A removable load rail, 40 mm square tube with a 2 mm wall, needs a plate welded across each end to bolt it to a cross rail. That cross rail is also 40 mm high, and has two M10 bolts coming through it at mid-height, 64 mm apart, one on either side of the load rail. Washers 20 mm wide and lock nuts go on the load rail's side. Each end bears up to about 1,500 N downward, with shaking from rough ground. Top and bottom must stay level with the tubes, because attachments clamp round them. It works outdoors; 200 a year.

The bolts pass beside the tube, so the plate is a short beam between tube and bolt, only 12 mm long. In 10 mm S235 it hardly bends when the nuts draw the painted joint together, and friction then carries the 1,500 N.

It is 40 mm high, flush with both tubes, and 92 long, which leaves 8.5 mm of steel outside each 11 mm hole. Those holes give M10 bolts 1 mm of play for welding errors. The outer corners have a 6 mm radius, kinder to hands and paint.

One thing to watch in the jig: the washers come within 2 mm of the tube's sides, so the weld there has to stay small, and at top and bottom it has to lie flush. Outline and holes are cut by laser in one go.

The model, in CadQuery:

```python
"""Rail plate."""

import cadquery as cq

CLEAR = {3: 3.4, 4: 4.5, 5: 5.5, 6: 6.6, 8: 9, 10: 11, 12: 13.5}  # thread: clearance hole
BLOCK_T = 10
TUBE = 40
RAIL_BOLTS, RAIL_PLATE_L = 64, 92

RAIL_PLATE_HOLES = [(RAIL_BOLTS / 2, 0), (-RAIL_BOLTS / 2, 0)]
length = RAIL_PLATE_L
width = TUBE
thickness = BLOCK_T
radius = 6
spots = RAIL_PLATE_HOLES
d = CLEAR[10]

result = (
    cq.Workplane("XY")
    .rect(length, width)
    .extrude(thickness)
    .edges("|Z")
    .fillet(radius)
    .faces(">Z")
    .workplane(origin=(0, 0, thickness))
    .pushPoints(spots)
    .hole(d)
)
```
